- Two of these, facing each other, form a yoke over a gearbox. They join two hinged frames to a curved brace.
- Datum: hinge axis and the body's middle plane; y up the yoke, z outward (mm).
- Frame eyes to pass: 7.67 bore at z 16.7 to 21.1, and 7.72 bore at z 21.3 to 23.8. Each may push with 35 N.
- A shaft 3.46 over its corners turns on the axis. The gearbox's bearing ends at z 18.2, and a sprocket starts at z 27.7.
- At y 12.1 the frames' ends leave a gap 6.3 wide.
- Brace: on z 0, 5 thick, outer radius 39, with a web 2.6 thick. It has 3.2 holes at x ±8.35, y 33.5, and a 2.5 hole at x 0, y 34.5.
- One shape must serve both sides: 40,000 a year.

One mould makes both halves if each has a screw hole at one brace hole and a screw boss at the other. Turned round, they face each other, and a 3 mm screw goes in from each side. A 2.4 mm peg in the brace's middle hole locates each half. ABS, injection moulded, takes the screws' threads directly.

The hinge pin is a tube, 7.6 mm across at the arm and 7.5 at its mouth, that reaches in to z 18.4. Its bore of 4.3 or more clears the shaft's corners by 0.4. The eyes push about 4.1 and 1.5 mm from the arm. If both push the same way, that makes 35 × (4.1 + 1.5) / 38 mm³ = 5 MPa, so the tube is amply strong.

The arm lies from z 24 to 27.5, between the eyes and the sprocket. It is 6.6 mm wide at its root plane and drafted to 5.9 where it passes the frames' ends. A cap on the head reaches over the brace's rim.

The model, in FreeCAD:

```python
"""Yoke half."""

import FreeCAD as App
import Part
from FreeCAD import Vector
import math

DRAFT, PIN_DRAFT = 1, 0.6
SLOPE = math.tan(math.radians(DRAFT))
WALL = 1.8
RIB = 1.2
LEAD_IN = 0.3
PLAY = 0.2
PILOT = 0.8  # of a tapping screw's diameter
BRACE_R = 34.5
BRACE_OUTER = 39
BRACE_WIDTH = 5
BRACE_WEB = 2.6
CLAMP_ANGLE = 14
YOKE_Y, YOKE_ARM, YOKE_WIDTH, YOKE_HUB = 27.5, 3.5, 6.6, 12.6
YOKE_UNDER, YOKE_SHOULDER, YOKE_TOP = 25, 29, 40.3
YOKE_PAD = BRACE_WIDTH / 2 + 0.1
YOKE_BLOCK, YOKE_BLOCK_Y, YOKE_EAR, YOKE_EAR_Y, YOKE_BOSS_Y = 9, 4.6, 6.2, 2.7, 9.1
YOKE_TUBE = 7.6
TUBE_TAPER = 0.1
TUBE_BORE = 4.3
TUBE_MOUTH = 18.4
YOKE_PEG = 2.4


def polar(r, angle, centre=(0, 0)):
    return centre[0] + r * math.cos(math.radians(angle)), centre[1] + r * math.sin(math.radians(angle))


CLAMP_SCREW = (3, 10)


def line(a, b):
    return Part.LineSegment(a, b).toShape()


def arc(a, b, c):
    return Part.Arc(a, b, c).toShape()


def polygon(points):
    """A face with straight sides."""
    return Part.Face(Part.makePolygon(points + points[:1]))


def oblong(x0, x1, y0, y1, z, low, high):
    """A rectangular wire at a height, with the corner radius at its low and at its high side."""
    points = [Vector(x0, y0, z), Vector(x1, y0, z), Vector(x1, y1, z), Vector(x0, y1, z)]
    radii = [low, low, high, high]
    corners = []
    for i, (p, r) in enumerate(zip(points, radii)):
        back = (points[i - 1] - p).normalize() * r
        ahead = (points[(i + 1) % 4] - p).normalize() * r
        corners.append((p + back, p + (back + ahead) * (1 - math.sqrt(0.5)), p + ahead))
    edges = []
    for i, (start, middle, end) in enumerate(corners):
        if radii[i] > 0:
            edges.append(arc(start, middle, end))
        edges.append(line(end, corners[(i + 1) % 4][0]))
    return Part.Wire(edges)


def web(points, thick):
    """A rib with its outline on the YZ plane: thick at its first point, and thinner by the draft away from there."""
    root = points[0][1]
    tip = max((p[1] for p in points), key=lambda v: abs(v - root))
    beyond = tip + (1 if tip > root else -1)
    thin = thick / 2 - abs(beyond - root) * SLOPE
    side = polygon([Vector(-thick, y, z) for y, z in points]).extrude(Vector(2 * thick, 0, 0))
    across = polygon([
        Vector(-thick / 2, 0, root),
        Vector(thick / 2, 0, root),
        Vector(thin, 0, beyond),
        Vector(-thin, 0, beyond),
    ]).extrude(Vector(0, 200, 0))
    return side.common(across)


def cored(d, mouth, end, at=(0, 0)):
    """The room that a drafted core pin leaves from its mouth to its end; d is its size halfway."""
    change = (end - mouth) / 2 * math.tan(math.radians(PIN_DRAFT))
    return Part.makeCone(d / 2 + change, d / 2 - change, end - mouth, Vector(at[0], at[1], mouth))


def turned(points):
    """A solid of revolution about Z, from (radius, height) points."""
    return polygon([Vector(r, 0, z) for r, z in points]).revolve(Vector(0, 0, 0), Vector(0, 0, 1), 360)


CLAMP_AT = polar(BRACE_R, 90 + CLAMP_ANGLE)
ARM_START = 10  # where the arm takes over from the hub


def arm_section(z, inset):
    x = YOKE_WIDTH / 2 - inset
    return oblong(-x, x, ARM_START, YOKE_SHOULDER + 0.4 - inset, z, 0, 1 - inset)


def hub_section(z, inset):
    """The hub and the root of the arm, with the inner corners rounded by the inset."""
    r, x = YOKE_HUB / 2, YOKE_WIDTH / 2
    corner = (x, math.sqrt(r**2 - x**2))
    angle = math.degrees(math.atan2(corner[1], corner[0]))
    right = [polar(inset, 180 + a, corner) for a in (angle, angle / 2, 0)]
    right.append((x - inset, ARM_START))
    left = [Vector(-px, py, z) for px, py in right]
    right = [Vector(px, py, z) for px, py in right]
    return Part.Wire([
        arc(left[0], Vector(0, inset - r, z), right[0]),
        arc(right[0], right[1], right[2]),
        line(right[2], right[3]),
        line(right[3], left[3]),
        line(left[3], left[2]),
        arc(left[2], left[1], left[0]),
    ])


def yoke_hull():
    """Arm and hub, drafted from the middle of the body outward."""
    chamfer = 0.5
    inner = YOKE_Y - YOKE_ARM
    rim = YOKE_Y - chamfer * math.cos(math.radians(DRAFT))
    ends = [(rim, (rim - YOKE_PAD) * SLOPE), (YOKE_Y, (YOKE_Y - YOKE_PAD) * SLOPE + chamfer)]
    arm = Part.makeLoft([arm_section(z, inset) for z, inset in [(YOKE_PAD, 0)] + ends], True, True)
    hub = Part.makeLoft([hub_section(z, inset) for z, inset in [(inner, (inner - YOKE_PAD) * SLOPE)] + ends], True, True)
    return arm.fuse(hub).removeSplitter()


def make_yoke_half():
    inner = YOKE_Y - YOKE_ARM
    boss_at = (-CLAMP_AT[0], CLAMP_AT[1])
    room = polygon([
        Vector(-10, -10, 0),
        Vector(-10, YOKE_UNDER + 0.5, 0),
        Vector(-10, YOKE_UNDER, inner),
        Vector(-10, -10, inner),
    ]).extrude(Vector(20, 0, 0))
    room = room.makeFillet(0.8, [
        e for e in room.Edges
        if abs(e.CenterOfMass.y - YOKE_UNDER) < 0.01 and abs(e.CenterOfMass.z - inner) < 0.01
    ])
    yoke = yoke_hull().cut(room)

    # head, with a cap that reaches over the brace
    x = YOKE_BLOCK / 2
    inset = (YOKE_BLOCK_Y - YOKE_PAD) * SLOPE
    head = Part.makeLoft([
        oblong(-x, x, YOKE_SHOULDER - 1, YOKE_TOP, YOKE_PAD, 0.8, 0.8),
        oblong(-x + inset, x - inset, YOKE_SHOULDER - 1 + inset, YOKE_TOP - inset, YOKE_BLOCK_Y, 0.8 - inset, 0.8 - inset),
    ], True, True)
    cap = Part.Face(oblong(-x, x, BRACE_OUTER + 0.1, YOKE_TOP, YOKE_PAD, 0.5, 0.5)).extrude(Vector(0, 0, -YOKE_PAD + 0.1))
    yoke = yoke.fuse(head).removeSplitter()
    yoke = yoke.fuse(cap).removeSplitter()
    yoke = yoke.cut(Part.makeCylinder(1.6, 6, Vector(0, YOKE_TOP - 3, 0), Vector(0, 1, 0)))
    rib = web([(YOKE_SHOULDER - 1, YOKE_BLOCK_Y - 1), (BRACE_OUTER - 2, YOKE_BLOCK_Y - 1), (YOKE_SHOULDER - 1, inner)], 2.2)
    yoke = yoke.fuse(rib).removeSplitter()

    # pad in the brace's channel: an ear for one screw, a boss for the other, a peg between them
    bx, by = boss_at
    r, z = YOKE_EAR / 2, BRACE_WEB / 2
    ear = Part.Face(Part.Wire([
        line(Vector(-bx, by - r, z), Vector(bx, by - r, z)),
        arc(Vector(bx, by - r, z), Vector(bx + r, by, z), Vector(bx, by + r, z)),
        line(Vector(bx, by + r, z), Vector(-bx, by + r, z)),
        arc(Vector(-bx, by + r, z), Vector(-bx - r, by, z), Vector(-bx, by - r, z)),
    ])).extrude(Vector(0, 0, YOKE_EAR_Y - z))
    boss_height = YOKE_BOSS_Y - YOKE_EAR_Y
    boss = Part.makeCone(CLAMP_SCREW[0], CLAMP_SCREW[0] - boss_height * SLOPE, boss_height, Vector(bx, by, YOKE_EAR_Y))
    peg = Part.makeCone(
        YOKE_PEG / 2, YOKE_PEG / 2 - 0.9 * math.tan(math.radians(5)), 0.9, Vector(0, BRACE_R, z), Vector(0, 0, -1)
    )
    yoke = yoke.fuse(ear).removeSplitter()
    yoke = yoke.fuse(boss).fuse(peg).removeSplitter()
    yoke = yoke.cut(Part.makeCylinder((CLAMP_SCREW[0] + PLAY) / 2, YOKE_EAR_Y - z, Vector(CLAMP_AT[0], CLAMP_AT[1], z)))
    yoke = yoke.cut(cored(PILOT * CLAMP_SCREW[0], z, YOKE_BOSS_Y - RIB, boss_at))

    # hinge tube, which passes through the outer eye, ends inside the inner one and clears the shaft
    tip, r_in, end = (YOKE_TUBE - TUBE_TAPER) / 2, TUBE_BORE / 2, YOKE_Y - WALL
    tube = turned([(0, inner), (YOKE_TUBE / 2, inner), (tip, TUBE_MOUTH + LEAD_IN), (tip - LEAD_IN, TUBE_MOUTH), (0, TUBE_MOUTH)])
    hole = turned([
        (0, TUBE_MOUTH),
        (r_in + 0.1 + LEAD_IN, TUBE_MOUTH),
        (r_in + 0.1, TUBE_MOUTH + LEAD_IN),
        (r_in, end),
        (r_in, YOKE_Y),
        (0, YOKE_Y),
    ])
    return yoke.fuse(tube).removeSplitter().cut(hole).removeSplitter()


result = make_yoke_half()
Part.show(result)
```
